An outer wing panel, 1,220 mm long, needs a spar. Datum is the panel's root. The chord falls evenly from 380 mm there to 210 at the tip. At the spar's line the room between the skins is 44 mm high near the root and 22 near the tip. The lower skin is glued to the spar, and rigid foam fills the space above it.

A 30 mm square joiner tube comes out of the centre wing and reaches 250 mm into the panel, just behind the spar. Two M4 bolts through its upright front face, 45 and 205 mm from the root, hold the two together, with glue between. A root rib takes the first 9 mm and a rib at 1,200 mm ends the spar. At 3 g the panel lifts 281 N, spread with the chord. Use one piece for left and right if you can. 300 a year.

Up to 250 mm the joiner helps. Just beyond it the spar is alone, with 210 N of lift centred 446 mm further out, or 94 N m. From there the moment falls fast, so the spar should taper with the wing.

A straight tube would have to fit the 22 mm at the tip and waste the height at the root. I fold a channel from 1.2 mm sheet instead, 38.6 mm deep at the root and 20 at the tip, with flanges of 22 and 13 mm. The flat back bolts to the joiner, and the flanges are the caps that skin and foam are glued to. At the joiner's end the section modulus is about 880 mm³, so the stress is 107 MPa, low for 7075-T6.

The blank is laser-cut with its two 4.5 mm holes, and both flanges are folded on a 5 mm inside radius, which suits this hard alloy better than a sharp bend. The channel is symmetrical about its middle line, so one piece serves both wings.

CAD program (CadQuery, mm):

```python
"""Spar web. x runs outward from its inner end, 9.5 mm from the panel's root; y runs across its depth, and z forward from the face on the joiner."""

import cadquery as cq

SLIP = 0.1  # play a side in a bonded or sliding seat
CLEAR = {2: 2.2, 3: 3.4, 4: 4.5, 5: 5.5, 6: 6.6, 10: 10.5}  # clearance holes
PLY = 6
ROOT_PLY = 9
PANEL_SPAN = 1220
WEB_BOLTS = (45, 205)
WEB_T = 1.2
WEB_R = 5
WEB_DEPTH = (38.6, 20)
WEB_FLANGE = (22, 13)
TONGUE = (16, 44, 5)
TONGUE_RIB_Y = PANEL_SPAN - TONGUE[1] / 2 + PLY / 2 + 2

WEB_Y = (ROOT_PLY + 0.5, TONGUE_RIB_Y - PLY / 2 - 2 * SLIP)
WEB_L = WEB_Y[1] - WEB_Y[0]
WEB_HOLES = [(y - WEB_Y[0], 0) for y in WEB_BOLTS]


def section(x, depth, flange):
    """The channel's outline at x, open forward."""
    outer = depth / 2
    inner = outer - WEB_T
    bend = WEB_R + WEB_T
    flat = outer - bend
    return (
        cq.Workplane("YZ", origin=(x, 0, 0))
        .moveTo(-outer, flange)
        .lineTo(-outer, bend)
        .tangentArcPoint((-flat, 0), relative=False)
        .lineTo(flat, 0)
        .tangentArcPoint((outer, bend), relative=False)
        .lineTo(outer, flange)
        .lineTo(inner, flange)
        .lineTo(inner, bend)
        .tangentArcPoint((flat, WEB_T), relative=False)
        .lineTo(-flat, WEB_T)
        .tangentArcPoint((-inner, bend), relative=False)
        .lineTo(-inner, flange)
        .close()
        .val()
    )


sections = [section(*end) for end in zip((0, WEB_L), WEB_DEPTH, WEB_FLANGE)]
channel = cq.Solid.makeLoft(sections, True)

web = (
    cq.Workplane("XY", origin=(0, 0, WEB_FLANGE[0]), obj=channel)
    .pushPoints(WEB_HOLES)
    .hole(CLEAR[4])
)

result = web
```
